Chips can fall between a carriage and the wall of its rail, straight onto the guide balls. Cover that gap along one side; the part travels with the carriage.

Heights are over the rail's underside, x from its middle:
- Carriage flank at x = 19.7, up to a ledge at height 29.5.
- Rail: channel wall at x = 21, flat top at height 21 from x = 22.5 to 28.5. It must not be touched.
- End caps fill the space inside the flank's plane. Seal plates stand at both ends, 67 mm apart, each with 0.9 mm of rubber outside 0.6 mm of steel.
- Each plate has an upright slot, 0.7 by 3.2 mm, at x = 20, centred at height 26.75. The rubber's slot is 2.3 mm high and grips what passes through.
- No screws are wanted, and the part is fitted by hand as the second seal goes on.
- Grease and dust; 20,000 a year.

An angle of thin sheet does the job: one leg stands against the carriage, the other lies over the rail's wall. Stainless 304, 0.5 mm thick, needs no paint that chips could scratch off. At this number it is stamped and bent in one die.

The upright leg begins 0.05 mm from the flank and ends at 29 mm, just under the ledge. The flat leg lies 0.6 mm above the rail and reaches out to x = 26.5, so a chip would have to travel inward through a long, low gap.

The body is 66.8 mm long and fits between the seal plates with 0.1 mm at each end. A tongue, 2.5 mm wide, passes through each plate, and the rubber pinches its edges, which holds the shield and stops it rattling. The tongues' tips are chamfered by 0.7 mm so that they find the slots and spread the rubber.

CAD program (CadQuery, mm):

```python
"""Side shield. Angle over the gap above a raceway, with a pointed tongue for each seal; the origin is the corner of its outer faces."""

import cadquery as cq

BODY_L = 51
CAP_T = 8
RUBBER_T, SEAL_PLATE_T = 0.9, 0.6
SEAL_T = RUBBER_T + SEAL_PLATE_T
EAR_X = 26.5
HOLE_PLAY = 0.2
SHIELD_T, SHIELD_R, SHIELD_X, SHIELD_Z, SHIELD_TOP = 0.5, 0.5, 19.75, 21.6, 29
TONGUE_Z, TONGUE_W, TONGUE_POINT = 25.5, 2.5, 0.7
CAP_END = BODY_L / 2 + CAP_T
SEAL_END = CAP_END + SEAL_T
SHIELD_L = 2 * CAP_END - HOLE_PLAY

reach, high = EAR_X - SHIELD_X, SHIELD_TOP - SHIELD_Z
section = [(0, 0), (reach, 0), (reach, SHIELD_T), (SHIELD_T, SHIELD_T), (SHIELD_T, high), (0, high)]
part = (
    cq.Workplane("XZ")
    .polyline(section)
    .close()
    .extrude(SHIELD_L / 2, both=True)
    .edges(cq.selectors.NearestToPointSelector((0, 0, 0)))
    .fillet(SHIELD_R + SHIELD_T)
    .edges(cq.selectors.NearestToPointSelector((SHIELD_T, 0, SHIELD_T)))
    .fillet(SHIELD_R)
)
tongues = (
    cq.Workplane("YZ")
    .center(0, TONGUE_Z + TONGUE_W / 2 - SHIELD_Z)
    .rect(2 * (SEAL_END + TONGUE_POINT), TONGUE_W)
    .extrude(SHIELD_T)
    .edges("|X")
    .chamfer(TONGUE_POINT)
)

result = part.union(tongues)
```
